- Carries 2 A at 21 V from a dock's sprung contact into a robotic mower; one for each pole.
- Datum: lower end of the cable connection, on its centreline; x points to the rear, z up.
- Cable side: a push-on receptacle for 6.3 x 0.8 mm tabs to IEC 61210, with a detent, pushed on from below.
- Dock side: the dock's contact slides on from the front and above. It needs bare metal from (-16, 23) straight up to (-16, 31) and on to (-4, 41).
- A plastic holder grips it between these two places. Its foot is 9 mm up, and its fin is at most 4.6 mm thick.
- The holder must not let the contact work loose under daily docking.
- Rain, fertiliser and wet grass, all season.
- 60,000 a year.

One flat piece can be both tab and rubbing edge, with no joint between them. It is blanked from brass C260, which conducts well and springs little in the die. The sheet is 0.76 mm; nickel plating against corrosion brings it to 0.79 mm, within what a 0.8 mm receptacle accepts.

The lower end is 6.3 mm wide with a 1.7 mm hole for the detent. Even beside this hole the section is 4.6 x 0.76 = 3.5 mm², or 0.6 A/mm² at 2 A, so heating is no concern.

Above, the blade widens forward to 19 mm. Its leading edge rises upright and then slopes back, so that the dock's contact rides up it and wipes it clean. The corners are rounded by 1 mm. A 4 mm hole in the wide part fills with the holder's plastic and locks the contact against push and pull.

The model, in CadQuery:

```python
"""Charging contact, drawn at its x and z in the mower but at y = 0, for it sits 57.5 to either side: the brief's datum lies at x = -149.15, y = 0, z = 122."""

import cadquery as cq

CONTACT_T, TAB_HOLE = 0.76, (-149.15, 126.3)  # 0.79 thick when plated
CONTACT = [(-165, 143), (-165, 153), (-153.5, 163), (-146, 162.5), (-146, 122), (-152.3, 122), (-152.3, 143)]  # ends in a tab 6.3 x 0.8, IEC 61210

contact = (
    cq.Workplane("XZ")
    .polyline(CONTACT)
    .close()
    .extrude(CONTACT_T / 2, both=True)
    .edges("|Y")
    .fillet(1)
)
holes = (
    cq.Workplane("XZ")
    .moveTo(-155, 151)  # the plastic keys through this hole
    .circle(2)
    .moveTo(*TAB_HOLE)  # for the receptacle's detent
    .circle(0.85)
    .extrude(2, both=True)
)

result = contact.cut(holes)
```
